A door viewer's cover is a disc that turns flat on a brass flange, and this part is its pivot. Heights are from the flange's room face.

The flange is 2.2 mm thick with a 2.05 mm hole. Behind, the hole has a seat 2.7 mm across and 0.3 mm deep with a 118-degree bottom, and nothing may stand proud of it. The disc is 2 mm thick with a 2.6 mm hole. From its top a pocket 3.4 mm across goes down to 0.4 mm above the flange. In it sits a coil spring, 3.2 mm outside and 2.6 mm inside, that must be held at 1.7 mm; it is solid at 1.5 mm.

A child may pull 50 N on the disc 17.6 mm from the pivot. The disc then pries about an edge as close as 1.9 mm on the far side. Must not rust. 100,000 a year.

The pull decides the material. The disc bears on one side of the head, about 1.85 mm out, with 50 x 19.5 / 3.7, or about 260 N. That bends the 2 mm tail with 480 N mm: about 610 MPa, plus 80 MPa of tension. Brass would yield. Cold-headed 304 stainless should bear it, with little reserve, so it needs a pull test.

The 2.5 mm shoulder is 2.1 mm long and stands on the flange. It sets the spring to 1.7 mm whatever force sets the rivet, and leaves the disc 0.1 mm of lift. A pulled disc therefore meets the head before the spring goes solid.

The head is 4 mm across, which overlaps the pocket's edge by 0.3 mm, and 0.6 mm thick. The tail's last 1 mm is hollow, 1.2 mm bore, so a straight punch flares it into the seat, flush, with little force. It is nickel plated.

The part in FreeCAD (millimetres):

```python
"""Pivot rivet. A semi-tubular shoulder rivet. The shoulder stands on the flange's face. Drawn as set: the tail goes in straight, 2 mm across and about 0.4 mm longer, and a straight punch flares it flush behind."""

from math import radians, tan
import FreeCAD as App
import Part
from FreeCAD import Vector

EDGE = 0.2
DRILL_POINT = 118
FLANGE_T = 2.2
PIVOT_SINK, SINK_DEPTH = 2.7, 0.3  # seat of the rivet's tail, behind the flange
COVER_T = 2
RIVET_HEAD_D, RIVET_HEAD_T = 4, 0.6
SHOULDER_D, RIVET_D = 2.5, 2
HEAD_GAP = 0.1  # set by the shoulder; the head stops the cover before the spring is solid
RIVET_BORE, RIVET_BORE_L = 1.2, 1  # hollow tail


def point(angle, d0, d1):
    """Length of a drill's point between two diameters."""
    return (d0 - d1) / 2 / tan(radians(angle / 2))


UNDER_HEAD = COVER_T + HEAD_GAP

cone_z = -FLANGE_T + SINK_DEPTH
cone_l = point(DRILL_POINT, PIVOT_SINK, RIVET_D)
shank_z = cone_z + cone_l

tail = Part.makeCylinder(PIVOT_SINK / 2, SINK_DEPTH, Vector(0, 0, -FLANGE_T))
cone = Part.makeCone(PIVOT_SINK / 2, RIVET_D / 2, cone_l, Vector(0, 0, cone_z))
shank = Part.makeCylinder(RIVET_D / 2, -shank_z, Vector(0, 0, shank_z))
shoulder = Part.makeCylinder(SHOULDER_D / 2, UNDER_HEAD)
head = Part.makeCylinder(RIVET_HEAD_D / 2, RIVET_HEAD_T, Vector(0, 0, UNDER_HEAD))
top_edges = [e for e in head.Edges if e.BoundBox.ZMin > UNDER_HEAD + EDGE]
head = head.makeFillet(EDGE, top_edges)
rivet = tail.multiFuse([cone, shank, shoulder, head])

bore = Part.makeCylinder(RIVET_BORE / 2, RIVET_BORE_L, Vector(0, 0, -FLANGE_T))
chamfer = Part.makeCone(RIVET_BORE / 2 + SINK_DEPTH, RIVET_BORE / 2, SINK_DEPTH, Vector(0, 0, -FLANGE_T))
rivet = rivet.cut(bore).cut(chamfer)

result = rivet
Part.show(result)
```
